An outer phase of a 12 kV pole-mounted circuit breaker needs a conductor that carries 630 A, and 20 kA for 4 s, from a socket in the tank to the line's lug. Measured from the tank wall's outer face, the socket's sprung contact band for a 20 mm round rod lies 95 to 108 mm inside and its floor 112 mm inside; the resin bushing cast round the conductor runs straight out to a knee at 65 mm, then leans 37 degrees sideways for 194 mm; and the lug, which points straight out, has upright M12 bolts at 272 and 312 mm, 140 mm beside the socket's axis. The line pulls down with up to 250 N, nothing may reach beyond 400 mm, the outer end stands in polluted air, and 4,000 are needed a year.

The current, the socket and the lug's place settle most of this part. It is forged from copper ETP, with knee and palm made in one die, so no joint lies in the current's way; then the palm is drilled and the piece tinned.

- Rod: 20 mm round, 314 mm², so 630 A is 2.0 A/mm². It ends 110 mm inside the wall, past the whole band and 2 mm short of the socket's floor. A 2 mm chamfer leads it into the louvres.
- Knee: 37 degrees on a 50 mm radius. After the sideways run the palm turns back parallel to the socket's axis, so the lug points straight out.
- Palm: 40 x 8 mm is 320 mm², nearly the rod's section, so the metal is flattened rather than gathered.
- Holes: 13 mm for M12. With 250 N at the outer hole, the section through the inner one sees 250 x 40 / 288 = 35 MPa, and the palm's corner about as much.

The model, in CadQuery:

```python
"""Angled conductor.

z runs outward along the socket's axis from the breaker's middle, so the tank wall's outer face lies at z = 250;
x runs sideways, toward the lug, and y is upright.
"""

import math
import cadquery as cq

CROWN, FORGED_EDGE = 1, 2  # the draft of a forged rod's end; radius
POLE_PITCH = 135
PALM_PITCH = 275
ROD_D, ROD_END = 20, 140  # inner end
PALM_END = 582
PALM_W = 40
PALM_T = 8
PALM_HOLES = (522, 562)
PALM_HOLE = 13
KNEE_X, SPLAY = 315, 37
KNEE_R = 50


def past_knee(distance):
    """The plane square to the splayed rod, so far past the knee."""
    s, c = math.sin(math.radians(SPLAY)), math.cos(math.radians(SPLAY))
    return cq.Plane(origin=(distance * s, 0, KNEE_X + distance * c), xDir=(c, 0, -s), normal=(s, 0, c))


def bent_rod(end):
    """The angled conductor's round part, to so far past the knee."""
    tangent = KNEE_R * math.tan(math.radians(SPLAY / 2))
    bend_end, out = past_knee(tangent).origin, past_knee(end).origin
    path = (
        cq.Workplane("XZ")
        .moveTo(0, ROD_END)
        .lineTo(0, KNEE_X - tangent)
        .tangentArcPoint((bend_end.x, bend_end.z), relative=False)
        .lineTo(out.x, out.z)
        .wire()
    )
    return cq.Workplane("XY", origin=(0, 0, ROD_END)).circle(ROD_D / 2).sweep(path)


def forge_ends(rod, round_end, flat_end, *corners):
    """Crowns the inner end, and flattens the outer one to a palm; its first and last corners face the round rod."""
    crown = (
        cq.Workplane("XZ")
        .polyline([(0, ROD_END), (ROD_D / 2, ROD_END), (ROD_D / 2, ROD_END + CROWN)])
        .close()
        .revolve(360, (0, 0, 0), (0, 1, 0))
    )
    rod = rod.faces("<Z").edges().chamfer(2).cut(crown)

    # the edges of the palm's root stay sharp
    palm = (
        cq.Workplane("XZ")
        .polyline(corners)
        .close()
        .extrude(PALM_T / 2, both=True)
        .edges()
        .filter(lambda e: flat_end.toLocalCoords(e.Center()).z > 0.01)
        .fillet(FORGED_EDGE)
    )

    shoulder = cq.Workplane(round_end).circle(ROD_D / 2).extrude(2, taper=30)
    round_side = cq.Sketch().rect(ROD_D - 0.4, ROD_D - 0.4).vertices().fillet(ROD_D / 2 - 0.5)
    flat_side = cq.Sketch().rect(PALM_W, PALM_T).vertices().fillet(FORGED_EDGE)
    length = (flat_end.origin - round_end.origin).Length
    neck = (
        cq.Workplane(round_end)
        .placeSketch(round_side, flat_side.moved(cq.Location((0, 0, length))))
        .loft(ruled=True)
    )
    return rod.union(palm).union(shoulder).union(neck)


def angled_forging():
    aside, half = PALM_PITCH - POLE_PITCH, PALM_W / 2
    reach = aside / math.sin(math.radians(SPLAY))
    corner, mitre = past_knee(reach).origin.z, half * math.tan(math.radians(SPLAY / 2))
    flat = past_knee(reach - 8)
    near, far = (flat.toWorldCoords((s * half, 0)) for s in (-1, 1))
    return forge_ends(
        bent_rod(reach - 26),
        past_knee(reach - 26),
        flat,
        (far.x, far.z),
        (aside + half, corner - mitre),
        (aside + half, PALM_END),
        (aside - half, PALM_END),
        (aside - half, corner + mitre),
        (near.x, near.z),
    )


forging = angled_forging()
aside = PALM_PITCH - POLE_PITCH

holes = (
    cq.Workplane("XZ")
    .pushPoints([(aside, z) for z in PALM_HOLES])
    .circle(PALM_HOLE / 2)
    .extrude(PALM_T, both=True)
)
conductor = forging.cut(holes)

result = conductor
```
